A landing leg on our drone is a carbon tube, 16 mm outside, that leans outward 20 degrees from vertical. Design the fitting that holds its top end under the body. It must come off from below with its leg, for repair.

All positions start where the leg's axis meets the underside of the body's flat lower plate. The plate has four clearance holes for M3, 7.5 mm inboard and outboard and 14.5 mm fore and aft, with threaded pillars above them. The ground is 332 mm down.

In a hard landing, 84 N acts upward at the skid, 116 mm outboard and as much as 165 mm fore or aft. The tube must neither pull out nor turn. Conditions are outdoor, and 300 are needed a year.

The landing load has a long lever, so the tube needs a deep grip and the fitting a broad seat. The barrel holds 30 mm of tube, nearly two diameters, in a 16.1 mm bore that leaves room for glue. Two M2.5 cross bolts, 14 mm apart, stop it turning or pulling out.

The barrel is 20 mm outside. Near its top, 84 N at a lever of about 0.2 m gives 17 N m. With a cross hole taken off, the section has about 370 mm³, so the stress is some 45 MPa, low for 6061 aluminium.

The head is 24 x 36 mm, cut off at 20 degrees to lie flat on the plate. Beyond a 21 mm waist only a 5 mm flange is left fore and aft, so the four screws go in from below beside the barrel. A 13 mm hole through the head leaves a shoulder for the tube's end. Milling suits the two angled axes; the seat is cut on an angle plate.

The part in FreeCAD (millimetres):

```python
"""Leg socket."""

import FreeCAD as App
import Part
from FreeCAD import Vector

M3_CLEAR = 3.4
BOLT_HOLE = 2.6  # close holes for the M2.5 cross bolts of the tubes
TUBE_FIT = 0.1  # of a stock tube in its socket
LEAD_IN = 0.3
LEG_LEAN = 20
LEG_D = 16
HEAD_SIZE, HEAD_R, HEAD_LOW, BARREL_D, BARREL_LOW, LEG_SEAT, LEG_VENT = (24, 36), 3, -10, 20, -38, -8, 13
LEG_BOLTS = (-17, -31)
LEG_SCREWS = [(x, y) for x in (-7.5, 7.5) for y in (-14.5, 14.5)]  # from below, so that a leg comes off by itself
HEAD_WAIST, HEAD_FLANGE = 21, 5


def rod(d, start, end):
    """A cylinder from one point to another."""
    way = Vector(*end) - Vector(*start)
    return Part.makeCylinder(d / 2, way.Length, Vector(*start), way)


def mouth(d, at, inward):
    """The lead-in chamfer of a bore."""
    return Part.makeCone(d / 2 + LEAD_IN, d / 2, LEAD_IN, Vector(*at), Vector(*inward))


LEG_SEATING = App.Placement(Vector(0, 0, 0), App.Rotation(Vector(0, 1, 0), LEG_LEAN))  # the plate's underside, as a leg socket sees it


def seated(shape):
    return shape.transformed(LEG_SEATING.toMatrix())


def leg_head():
    length, width = HEAD_SIZE
    head = Part.makeBox(length, width, -2 * HEAD_LOW, Vector(-length / 2, -width / 2, HEAD_LOW))
    return head.makeFillet(HEAD_R, [e for e in head.Edges if e.BoundBox.ZLength > 1])


length, width = HEAD_SIZE
above = Part.makeBox(2 * length, 2 * width, 2 * length, Vector(-length, -width, 0))
socket = leg_head().cut(seated(above))
socket = socket.fuse(rod(BARREL_D, (0, 0, BARREL_LOW), (0, 0, HEAD_LOW))).removeSplitter()

cuts = [
    rod(LEG_D + TUBE_FIT, (0, 0, BARREL_LOW), (0, 0, LEG_SEAT)),
    mouth(LEG_D + TUBE_FIT, (0, 0, BARREL_LOW), (0, 0, 1)),
    rod(LEG_VENT, (0, 0, LEG_SEAT), (0, 0, -HEAD_LOW)),
]
for z in LEG_BOLTS:
    cuts.append(rod(BOLT_HOLE, (-BARREL_D, 0, z), (BARREL_D, 0, z)))
for s in (-1, 1):
    corner = Vector(-length, s * HEAD_WAIST - HEAD_WAIST / 2, -HEAD_FLANGE - HEAD_WAIST)
    cuts.append(seated(Part.makeBox(2 * length, HEAD_WAIST, HEAD_WAIST, corner)))  # leaves a flange for the screws' heads
for x, y in LEG_SCREWS:
    cuts.append(seated(rod(M3_CLEAR, (x, y, -HEAD_FLANGE), (x, y, 0))))

for tool in cuts:
    socket = socket.cut(tool)

result = socket.removeSplitter()
Part.show(result)
```
